This is the upper arm of a welding robot, between shoulder and elbow. Datum: shoulder axis, arm upright, x forward, z up, depth measured outward from the plane of both reducer faces.

- Shoulder reducer at z = 0: 160 mm output, twelve M10 on a 122 mm circle; 3,000 N m peak.
- Elbow reducer at z = 780: 112 mm output, twelve M8 on 90 mm; 1,020 N m peak.
- Stop buffers on the neighbours meet the arm 125 mm from the shoulder axis, 12° ahead of the arm's line (70 kN), and 112 mm below the elbow axis (30 kN).
- The neighbours' stop posts reach to depth 14.
- M6 zero-point probes sit at (−110, −66) and (109, 816).
- Both reducers hold oil, which the arm seals in with O-rings of 100 × 2 and 72 × 2 mm; an M12 level plug sits on each axis.
- An M6 earth stud sits inside the arm at (27, 425).

Two cable bundles, up to 14 mm thick, enter at the shoulder and leave at the elbow, protected from spatter. Fitters must reach the reducer screws and a cable clamp midway. 400 a year.

Cables inside and torque outside both ask for a closed box. A welded one would need stress relief before its two reducer seats could be bored, so I cast it in ductile iron, with one sand core from hub to hub. The hub rims and the ears overhang the parting at mid-depth, so outer cores shape those.

The shank lies between depths 19 and 92, which clears the stop posts by 5 mm. It is about 118 mm wide at the waist, with 9 mm walls, or 6.5 mm where a shallow field is sunk into the inner one. With its rounded corners its section modulus is about 75 cm³, so 3,000 N m gives 40 MPa. A crash into the shoulder's buffer is worse: 70 kN at 125 mm is 8,750 N m, which gives up to 117 MPa, or 157 MPa if the drive brakes as well. A 400 MPa grade of ductile iron yields at about 250 MPa, so the shank bears that too.

The core needs support and a way out. Three openings give both: 142 mm behind the shoulder, 108 mm behind the elbow, and a 58 × 120 mm hatch between them. Through the first two a fitter also reaches the reducer screws, and through the hatch the cable clamp.

Solid lugs on the inner side meet the buffers, and two flat ears hold the probes. Both seats face the same way at one depth, so they can be bored in one set-up.

The part in FreeCAD (millimetres):

```python
"""Link arm. The origin is on the shoulder axis, but y is not the depth: the reducer faces lie at y = -94, and depth grows toward -y."""

import math
import FreeCAD as App
import Part
from FreeCAD import Vector

LINK = 780
STOCK = 3  # on the machined faces of castings
LEAD = 0.6  # lead-in chamfer
DRAFT = 1.5
PITCH = {3: 0.5, 4: 0.7, 5: 0.8, 6: 1, 8: 1.25, 10: 1.5, 12: 1.75, 16: 2}
CLEAR = {3: 3.4, 4: 4.5, 5: 5.5, 6: 6.6, 8: 9, 10: 11, 12: 13.5, 16: 18}


class Reducer:
    """A reducer with its own output bearing."""

    def __init__(self, pilot, output, out_circle, out_screw, out_screws):
        self.pilot = pilot
        self.output = output
        self.out_circle = out_circle
        self.out_screw = out_screw
        self.out_screws = out_screws


A2_GEAR = Reducer(pilot=182, output=160, out_circle=122, out_screw=10, out_screws=12)
A3_GEAR = Reducer(pilot=130, output=112, out_circle=90, out_screw=8, out_screws=12)
A2_STOP_R = 128
A2_STOP_ANGLE = 12
LINK_SEAT, LINK_RIM, LINK_IN, LINK_OUT, LINK_PAD, LINK_WALL = -94, -80, -113, -186, -188, 9
LINK_FLOOR, LINK_DISH, LINK_SUMP = -114, -108, 44
LINK_PARTING = (LINK_IN + LINK_OUT) / 2
HATCH_AT, HATCH, HATCH_HOLE = (27, 400), (80, 170), (58, 120)
A2_MOUTH, A3_MOUTH, MOUTH_LAND = 142, 108, 12
A3_STOP_R = 115
A3_POST_ANGLE = 18.5
LINK_EARTH, LINK_CLAMP, LINK_BOSS_Y = (27, 425), (27, 385), -133
LINK_EAR_Y = (-123, -111)
CLAMP_BLOCK = (52, 26, 35)
CENTRE = (0, 0)


def point(axis, spot, level):
    """The point at a level along an axis; spot holds the other two coordinates in x, y, z order."""
    k = "XYZ".index(axis[-1])
    return Vector(*spot[:k], level, *spot[k:])


def sign(side):
    return -1 if side[0] == "-" else 1


def seat(side, spot, level, turn=0):
    """The place of a piece whose z points to that side, +Y or -Y."""
    rotation = App.Rotation(Vector(1, 0, 0), -90 * sign(side)) * App.Rotation(Vector(0, 0, 1), turn)
    return App.Placement(point(side, spot, level), rotation)


def polar(radius, angle, centre=CENTRE):
    return (centre[0] + radius * math.cos(math.radians(angle)), centre[1] + radius * math.sin(math.radians(angle)))


def ring(diameter, count, centre=CENTRE, start=0):
    return [polar(diameter / 2, start + 360 * k / count, centre) for k in range(count)]


def corners(half_u, half_v, centre=CENTRE):
    return [(centre[0] + a * half_u, centre[1] + b * half_v) for a, b in ((1, 1), (-1, 1), (-1, -1), (1, -1))]


def joined(bends):
    """A face from corners (one point) and arcs (three points), with straight lines between them."""
    edges = []
    for bend, following in zip(bends, bends[1:] + bends[:1]):
        if len(bend) == 3:
            edges.append(Part.Arc(*bend).toShape())
        if (bend[-1] - following[0]).Length > 1e-5:
            edges.append(Part.makeLine(bend[-1], following[0]))
    return Part.Face(Part.Wire(edges))


def outline(*points):
    """A polygon; a third number rounds that corner."""
    bends = []
    for k, corner in enumerate(points):
        here = Vector(corner[0], corner[1], 0)
        if len(corner) == 2 or not corner[2]:
            bends.append([here])
            continue
        before, after = points[k - 1], points[(k + 1) % len(points)]
        back = (Vector(before[0], before[1], 0) - here).normalize()
        on = (Vector(after[0], after[1], 0) - here).normalize()
        half, radius = math.acos(back.dot(on)) / 2, corner[2]
        leg = radius / math.tan(half)
        middle = (back + on).normalize()
        bends.append([here + back * leg, here + middle * (radius / math.sin(half) - radius), here + on * leg])
    return joined(bends)


def wrap(circles, inset=0):
    """The outline that a band takes anticlockwise round circles (u, v, r); a negative radius is a hollow."""
    circles = [(u, v, r - inset) for u, v, r in circles]
    normals = [math.degrees(math.atan2(b[1] - a[1], b[0] - a[0]) - math.acos((a[2] - b[2]) / math.dist(a[:2], b[:2]))) for a, b in zip(circles, circles[1:] + circles[:1])]
    bends = []
    for k, (u, v, r) in enumerate(circles):
        turn = (normals[k] - normals[k - 1]) % (360 if r > 0 else -360)
        bends.append([Vector(*polar(r, normals[k - 1] + turn * share, (u, v)), 0) for share in (0, 0.5, 1)])
    return joined(bends)


def oblong(width, height, radius, centre=CENTRE):
    """The corner circles of a rounded rectangle."""
    return [(*spot, radius) for spot in corners(width / 2 - radius, height / 2 - radius, centre)]


def panel(width, height, radius=0, centre=CENTRE):
    return outline(*[(*spot, radius) for spot in corners(width / 2, height / 2, centre)])


def laid(axis, sketch, level):
    """Lays a sketch across the Y or Z axis at a level."""
    rotation = App.Rotation(Vector(1, 0, 0), 90 if axis == "Y" else 0)
    return sketch.transformed(App.Placement(point(axis, CENTRE, level), rotation).toMatrix())


def prism(axis, sketch, start, end):
    """Extrudes a sketch between two levels of an axis."""
    return laid(axis, sketch, start).extrude(point(axis, CENTRE, end - start))


def turned(*profile, side="+Y", spot=CENTRE, level=0, turn=17):
    """Revolves a profile of (radius, level) about an axis through a spot."""
    place = seat(side, spot, level, turn)
    face = outline(*profile)
    face.Placement = place * App.Placement(Vector(0, 0, 0), App.Rotation(Vector(1, 0, 0), 90))
    return face.revolve(place.Base, point(side, CENTRE, sign(side)), 360)


def edges_at(shape, axis, level):
    k = "XYZ".index(axis)
    return [edge for edge in shape.Edges if all(abs(p[k] - level) < 1e-3 for p in [edge.CenterOfMass] + [v.Point for v in edge.Vertexes])]


def slab(axis, sketch, start, end, round_start=0, round_end=0):
    """An extrusion with the edges of its end faces rounded."""
    body = prism(axis, sketch, start, end)
    for level, radius in ((start, round_start), (end, round_end)):
        if radius:
            body = body.makeFillet(radius, edges_at(body, axis, level))
    return body


def drafted(axis, circles, start, end, inset=0, radius=0, draft=DRAFT):
    """A body that narrows by the draft from its start to its rounded end."""
    narrow = inset + abs(end - start) * math.tan(math.radians(draft))
    wires = [laid(axis, wrap(circles, inset), start).OuterWire, laid(axis, wrap(circles, narrow), end).OuterWire]
    body = Part.makeLoft(wires, True, True)
    if radius:
        body = body.makeFillet(radius, edges_at(body, axis, end))
    return body


def flat(side, sketch, level, stock=STOCK):
    """A face that is milled to a level, inside a sketch."""
    return [prism(side[-1], sketch, level, level + sign(side) * (stock + 0.5))]


def sunk(side, spots, level, profile):
    """A round feature that goes in from a level, at each of its spots."""
    return [turned(*profile, side=side, spot=spot, level=level, turn=31) for spot in spots]


def bore(side, spots, level, d, depth, fit=False, above=0.5):
    """A flat-bottomed bore. A fit is H7 and has a lead-in."""
    r, lead = d / 2, LEAD if fit else 0
    return sunk(side, spots, level, [(0, above), (0, -depth), (r, -depth), *([(r, -lead), (r + lead, 0)] if lead else []), (r + lead, above)])


def hole(side, spots, level, d, depth, drill=None, above=0.5, tip=140):
    """A drilled hole, with the drill's point beyond the depth."""
    drill_d, drill_depth = drill or (d, depth)
    r, drill_r = d / 2, drill_d / 2
    profile = [(0, above), (0, -drill_depth - drill_r / math.tan(math.radians(tip / 2))), (drill_r, -drill_depth)]
    if drill_d < d:
        profile += [(drill_r, -depth), (r, -depth)]
    return sunk(side, spots, level, profile + [(r, above)])


def tapped(side, spots, level, d, depth):
    return hole(side, spots, level, d, depth, drill=(round(d - PITCH[d], 2), depth + 2 * PITCH[d]))


FACE_RINGS = {"A2": 100, "A3": 72}  # bores of the 2 mm O-rings inside the carrier screws
A2_NOTCH = polar(128, 211)
A3_AXIS = (0, LINK)
LINK_SIDE = [(0, 0, 95), (0, LINK, 77), (-343, 600, -300), (-433, 440, -400), (-443, 260, -400)]
LINK_ENDS = [("A2", CENTRE, A2_GEAR, A2_MOUTH), ("A3", A3_AXIS, A3_GEAR, A3_MOUTH)]
HATCH_SCREWS = corners(HATCH[0] / 2 - 14, HATCH[1] / 2 - 12, HATCH_AT)
LINK_TOOLING = [hole("-Y", [(HATCH_AT[0], z) for z in (HATCH_AT[1] - 45, HATCH_AT[1] + 45)], LINK_IN - LINK_WALL, 6.6, LINK_WALL + 2)]
LINK_EARS = [(CENTRE, A2_NOTCH), (A3_AXIS, polar(A3_STOP_R, A3_POST_ANGLE, A3_AXIS))]  # the zero-point probes here face notches in the neighbours' stop posts with the link upright and the forearm level
LINK_CUTS = [
    *[cut for _, centre, gear, mouth in LINK_ENDS for cut in (
        bore("-Y", [centre], LINK_PAD - STOCK, mouth + 2 * MOUTH_LAND + 4, STOCK),  # cover face
        bore("-Y", [centre], LINK_FLOOR - STOCK, mouth - 1, STOCK),  # screw seat
        tapped("-Y", ring(mouth + MOUTH_LAND, 4, centre, 45), LINK_PAD, 5, 13))],  # cover screws
    tapped("-Y", [CENTRE, A3_AXIS], LINK_DISH, 12, 19),  # oil level holes
    tapped("-Y", [LINK_EARTH], LINK_BOSS_Y, 6, 9),  # earth stud
    tapped("-Y", [LINK_CLAMP], LINK_BOSS_Y, 6, 11.5),  # cable clamp
    *[tapped("-Y", [spot], LINK_EAR_Y[0], 6, 10) for _, spot in LINK_EARS],  # mastering cartridges
    flat("-Y", panel(HATCH[0] + 2, HATCH[1] + 2, 14, HATCH_AT), LINK_PAD),  # hatch face
    tapped("-Y", HATCH_SCREWS, LINK_PAD, 5, 13),  # hatch screws
    *[cut for axis, centre, gear, _ in LINK_ENDS for cut in (
        bore("+Y", [centre], LINK_RIM - 6, gear.output, LINK_RIM - 6 - LINK_SEAT, fit=True),  # reducer seat
        bore("+Y", [centre], LINK_SEAT, FACE_RINGS[axis] + 4, 1.5),  # O-ring seat
        hole("+Y", ring(gear.out_circle, gear.out_screws, centre), LINK_SEAT, CLEAR[gear.out_screw], LINK_SEAT - LINK_FLOOR + 1))],  # carrier screws
]


def link_arm_shank():
    """What the pattern moulds by itself: the arm, drawn both ways from the parting, and the pads round its three openings."""
    link = drafted("Y", LINK_SIDE, LINK_PARTING, LINK_OUT, radius=12)
    link = link.fuse(drafted("Y", LINK_SIDE, LINK_PARTING, LINK_IN, radius=17))
    for _, centre, _, mouth in LINK_ENDS:
        pad = mouth / 2 + MOUTH_LAND + 0.5
        link = link.fuse(turned((0, LINK_PAD - STOCK), (pad, LINK_PAD - STOCK), (pad + 0.5, LINK_OUT + 12), (0, LINK_OUT + 12), spot=centre))
    link = link.fuse(drafted("Y", oblong(*HATCH, 14, HATCH_AT), LINK_OUT + 5, LINK_PAD - STOCK, inset=-0.3))
    link = link.cut(drafted("Y", [(50, 175, 24), (40, 622, 22)], LINK_IN + 1, LINK_IN - 2.5, draft=60))  # a field sunk 2.5 mm into the inner wall
    return link.removeSplitter()


def link_arm_body():
    link = link_arm_shank()
    for centre, radius, root in ((CENTRE, 108, 90), (A3_AXIS, 83, 72)):
        link = link.fuse(turned((0, LINK_RIM), (radius, LINK_RIM, 3), (radius, -102, 30), (root, -142), (0, -142), spot=centre))
    # Mastering ears, the rib for the A2 zero mark, and the stop lugs.
    for centre, spot in LINK_EARS:
        link = link.fuse(slab("Y", wrap([(*centre, 40), (*spot, 11)]), *LINK_EAR_Y, 2, 2))
    link = link.fuse(slab("Z", outline((85, -136), (106, -128, 4), (111, -106, 3), (85, -106)), -5, 5, 2, 2))
    link = link.fuse(drafted("Y", [(*polar(A2_STOP_R - 8, 90 - A2_STOP_ANGLE), 27), (*polar(96, 90 - A2_STOP_ANGLE), 34)], LINK_IN - 3, LINK_RIM - 3, radius=6, draft=10))
    link = link.fuse(drafted("Y", oblong(36, 26, 11, (0, LINK - A3_STOP_R)), LINK_IN - 3, LINK_RIM, radius=5, draft=4))
    link = link.removeSplitter()
    for _, centre, gear, _ in LINK_ENDS:
        seat_r = gear.output / 2 - STOCK
        link = link.cut(turned((0, LINK_SEAT - 2), (LINK_SUMP / 2 - 1, LINK_SEAT - 2), (LINK_SUMP / 2, LINK_SEAT + STOCK), (seat_r, LINK_SEAT + STOCK), (seat_r, LINK_RIM - 6),
                               (gear.pilot / 2 + 3, LINK_RIM - 6, 2), (gear.pilot / 2 + 4, -70), (0, -70), spot=centre))
    return link


def link_arm_casting():
    link = link_arm_body()
    # The core: one room from hub to hub, carried through the three openings.
    link = link.cut(slab("Y", wrap([(0, 40, 60), (2, LINK - 35, 48), (-334, 600, -300), (-424, 440, -400), (-434, 260, -400)]), LINK_OUT + LINK_WALL, LINK_IN - LINK_WALL, 5, 5))
    link = link.cut(slab("Y", wrap([(48, 130, 35), (37, LINK - 120, 34)]), LINK_OUT + LINK_WALL, LINK_IN - LINK_WALL, 5, 5))
    link = link.cut(prism("Y", panel(*HATCH_HOLE, 12, HATCH_AT), LINK_PAD - STOCK, LINK_OUT + 20))
    link = link.removeSplitter()
    boss_end = LINK_IN - LINK_WALL + 1
    link = link.fuse(Part.makeCylinder(16 / 2, boss_end - LINK_BOSS_Y, point("Y", LINK_EARTH, LINK_BOSS_Y), Vector(0, 1, 0)))
    link = link.fuse(prism("Y", panel(*CLAMP_BLOCK[:2], 5, LINK_CLAMP), LINK_BOSS_Y, boss_end))
    for _, centre, gear, mouth in LINK_ENDS:
        dish = gear.out_circle / 2 - 13
        link = link.cut(turned((0, -195), (mouth / 2, -195), (mouth / 2, LINK_FLOOR - STOCK), (dish, LINK_FLOOR - STOCK), (dish, LINK_DISH, 5), (0, LINK_DISH), spot=centre))
    return link.removeSplitter()


link = link_arm_casting()
for tools in LINK_TOOLING + LINK_CUTS:
    link = link.cut(tools)

result = link.removeSplitter()
Part.show(result)
```
